- Contact through which a delivery robot takes 6 A from its dock. The dock's sprung contacts press on its face.
- Datum: outer face of the plastic shell, depth 0; x = 0 at the bar's middle.
- The shell is 3 thick, with a window 71 x 15 for each bar. The face should lie flush, so that the robot's bumper, which leads the shell by 7 and gives way by 3, stays in front.
- Inside, two cored bosses at x = ±44 end at depth 12. They take 2.9 thread-forming screws driven from inside.
- An AWG18 lead is soldered on behind the shell.
- The second bar's window is 30 above the first, and the bars must not touch.
- Room inside: x ±75.
- Two per robot, 4,000 a year; indoors, wiped and touched often.

The face has to be 12 mm in front of its fixing points, so the bar is bent to a hat: a flush face, two legs and two feet that lie behind the bosses. The dock's push then goes through the feet into the screws.

Brass C260 conducts, bends and solders well, and nickel plating keeps the face from tarnishing. The 14 x 1.9 mm section carries 6 A at 0.23 A/mm². It is sized for stiffness, not for current.

The face is 70 x 14 mm over its rounded ends, with 0.5 mm of play all round in its window. At 30 mm pitch, 16 mm separates the two bars.

The feet have 3.4 mm holes at ±44 mm for the screws. Beyond them, at ±54 mm, are 2.2 mm eyes for the lead. An eye at each end lets the lead arrive from either side. Its 10 mm distance keeps the iron off the plastic boss, but not the heat: that crosses 10 mm of brass in about 3 s, and the shell's ABS softens near 100 °C, well below the melting point of solder. So the lead must be soldered on, and the bar left to cool, before the bar is screwed to the shell.

CAD program (CadQuery, mm):

```python
"""Charging bar. Its face is flush with the shell, behind the bumper's stroke; the feet lie on the shell's bosses at z = 0."""

import cadquery as cq

SIDES = (1, -1)
LENGTH = 490
FRONT = -LENGTH / 2
BOSS_Y = FRONT + 12  # tips of the short bosses
CHARGE_BAR = (70, 14)
CHARGE_EARS = 44
CHARGE_EYES = 54
CHARGE_T = 1.9
CLEAR = {2: 2.4, 3: 3.4, 4: 4.5, 5: 5.5, 6: 6.6}

span, high, end = CHARGE_BAR[0] / 2 - CHARGE_T, BOSS_Y - FRONT - CHARGE_T, CHARGE_EYES + 4
under = [(-end, -CHARGE_T), (-span, -CHARGE_T), (-span, high), (span, high), (span, -CHARGE_T), (end, -CHARGE_T)]
over = [
    (-end, 0),
    (-span - CHARGE_T, 0),
    (-span - CHARGE_T, high + CHARGE_T),
    (span + CHARGE_T, high + CHARGE_T),
    (span + CHARGE_T, 0),
    (end, 0),
]

bar = cq.Workplane("XZ").polyline(under + over[::-1]).close().extrude(CHARGE_BAR[1] / 2, both=True)

# insides of the bends, then their outsides
bar = (
    bar.edges("|Y")
    .filter(lambda e: abs(e.Center().x) < end - 1 and -0.1 < e.Center().z < high + 0.1)
    .fillet(CHARGE_T)
)
bar = (
    bar.edges("|Y and (>Z or <Z)")
    .filter(lambda e: abs(e.Center().x) < end - 1)
    .fillet(2 * CHARGE_T)
)

bar = (
    bar.copyWorkplane(cq.Workplane("XY"))
    .pushPoints([(s * CHARGE_EARS, 0) for s in SIDES])
    .hole(CLEAR[3])
)
bar = (
    bar.copyWorkplane(cq.Workplane("XY"))
    .pushPoints([(s * CHARGE_EYES, 0) for s in SIDES])
    .hole(2.2)  # solder eyes
)

result = bar
```
